- Joins a frameless motor's rotor to a strain wave reducer in a robot joint.
- Datum: the reducer's back face, z = 0; the reducer is toward +z.
- Reducer input: D-shaped 14 mm bore, from z = 0 to 11, flat 0.5 mm deep.
- Two 15 x 24 x 5 bearings: the front one from z = -3.1 to -8.1, free to slide in its housing; the rear one from z = -40.5 to -45.5, which fixes the shaft.
- Rotor: 17.5 mm bore, 28 mm long, between the bearings, bonded on.
- Behind the rear bearing sit a brake hub and an encoder ring with the same D bore, from z = -47.5 to -61.5, then an M14 x 1 ring nut that ends at z = -66. The hub's first 2 mm, against the bearing, has a round bore.
- A rubber cap, 8 x 4 mm, is pressed into the shaft's bore at the reducer end, and keeps the reducer's grease from brake and encoder.
- Torque about 2 Nm peak at 4,000 rpm.
- 20 a year.

The parts slide on from both ends, so the shaft is thickest in the middle and steps down each way: 17.5 mm under the rotor, 15 at the bearings, 14 at the ends. It is 77 mm long.

The middle's two ends are shoulders 1.25 mm high, one for each bearing. The ring nut pulls encoder ring, brake hub and rear bearing against the rear shoulder. That journal is 0.7 mm shorter than the bearing is wide, so the nut clamps the ring and not the shaft's own step.

Strength is no issue. Taken as a 13 mm tube with an 8 mm bore, 2 Nm gives under 6 MPa. 42CrMo4 is chosen for a hard-wearing thread and journals that grind well; these are 0.01 mm over 15, a light press.

Flats 0.5 mm deep at both ends drive the reducer, brake and encoder without keys. The 8 mm bore takes out about 30 g.

CAD program (build123d, mm):

```python
"""Size 25 rotor shaft. Here z = 0 is the reducer's output face, 37 mm in front of the brief's datum; +z is the same way."""

import math
from types import SimpleNamespace as Sizes
from build123d import *

PRESS = 0.02  # interference of pressed seats; the rotors' journals have half of it


def ring(count, circle_d, start=0):
    turns = [math.radians(start + k * 360 / count) for k in range(count)]
    return [(circle_d / 2 * math.cos(a), circle_d / 2 * math.sin(a)) for a in turns]


def both(value):
    return [value, -value]


LIP = 1.5
SHAFT_FLAT = 0.5
PULL_DOWEL = Sizes(d=6, length=20, m=4, deep=6)  # ISO 8735: a screw in its thread draws it out of the reducer's blind hole
SIZE_25 = Sizes(d=85, length=37, nose=(68, 14), bolts=ring(8, 77, 22.5), m=4, out=56, out_bolts=ring(8, 43, 22.5), out_m=5, dowels=ring(2, 43), dowel=PULL_DOWEL.d,
                hollow=8, out_bore=8, cup=66, flange=5, stator=(60, 34, 32), bearing=(15, 24, 5), seal=(20, 26, 4), brake=(54, 12), encoder=(50, 7), tail_circle=42, tail_m=3,
                waves=3, spring_t=0.3)
WAVE_SPRING = Sizes(fitted=1.6, w=1.5, play=0.2, bite=0.15)  # it takes up the stack's 0.15 either way, and is drawn that far into its seats
RING_HUB = (2, -2.5)
CUT = Mode.SUBTRACT


def outline(corners):
    """A sketch through corners (u, v) or (u, v, radius)."""
    with BuildSketch() as sketch:
        area = sum(a[0] * b[1] - a[1] * b[0] for a, b in zip(corners, [*corners[1:], corners[0]]))
        Polygon(*[c[:2] for c in (corners if area > 0 else corners[::-1])], align=None)
        for u, v, radius in (c for c in corners if len(c) == 3 and c[2]):
            fillet(sketch.vertices().sort_by_distance((u, v, 0))[0], radius)
    return sketch.face()


def block(x0, x1, y0, y1, z0, z1, mode=Mode.ADD):
    with Locations(((x0 + x1) / 2, (y0 + y1) / 2, (z0 + z1) / 2)):
        Box(abs(x1 - x0), abs(y1 - y0), abs(z1 - z0), mode=mode)


def turned(profile, mode=Mode.ADD, at=Location()):
    """Revolves a profile of (radius, z) about the z of at."""
    revolve(at * (Plane.XZ * outline(profile)), Axis.Z.located(at), mode=mode)


def stations(size):
    """Where the parts of a cartridge begin, from the reducer backward."""
    width, back = size.bearing[2], -size.length
    stator = back - LIP - width - 1
    bearing = stator - size.stator[2] - 1
    brake = bearing - width - LIP
    encoder = brake - size.brake[1]
    return Sizes(back=back, seat=back - size.flange, stator=stator, front_bearing=back - LIP - WAVE_SPRING.fitted - width, bearing=bearing,
                 brake=brake, encoder=encoder, ring=encoder + RING_HUB[0], nut=encoder + RING_HUB[1], end=encoder - size.encoder[1],
                 nose=back + round(0.3 * size.length), shaft=size.bearing[0] - 1)


size = SIZE_25

at, journal = stations(size), (size.bearing[0] + PRESS / 2) / 2
end, seat, bore, front, rear = at.shaft / 2, size.bearing[0] / 2 + 1.25, size.hollow / 2, at.front_bearing, at.bearing - size.bearing[2] + 0.7
with BuildPart() as shaft:
    turned([(bore, at.nose), (end - 0.3, at.nose), (end, at.nose - 0.3), (end, at.back - 0.5), (journal, at.back - 1), (journal, front), (seat, front),
            (seat, at.bearing), (journal, at.bearing), (journal, rear), (end, rear - 0.5), (end, at.end + 0.3), (end - 0.3, at.end), (bore, at.end)])
    for z0, z1 in ((at.back, at.nose), (at.end, at.brake)):
        block(end - SHAFT_FLAT, seat, *both(seat), z0, z1, CUT)

result = shaft.part
```
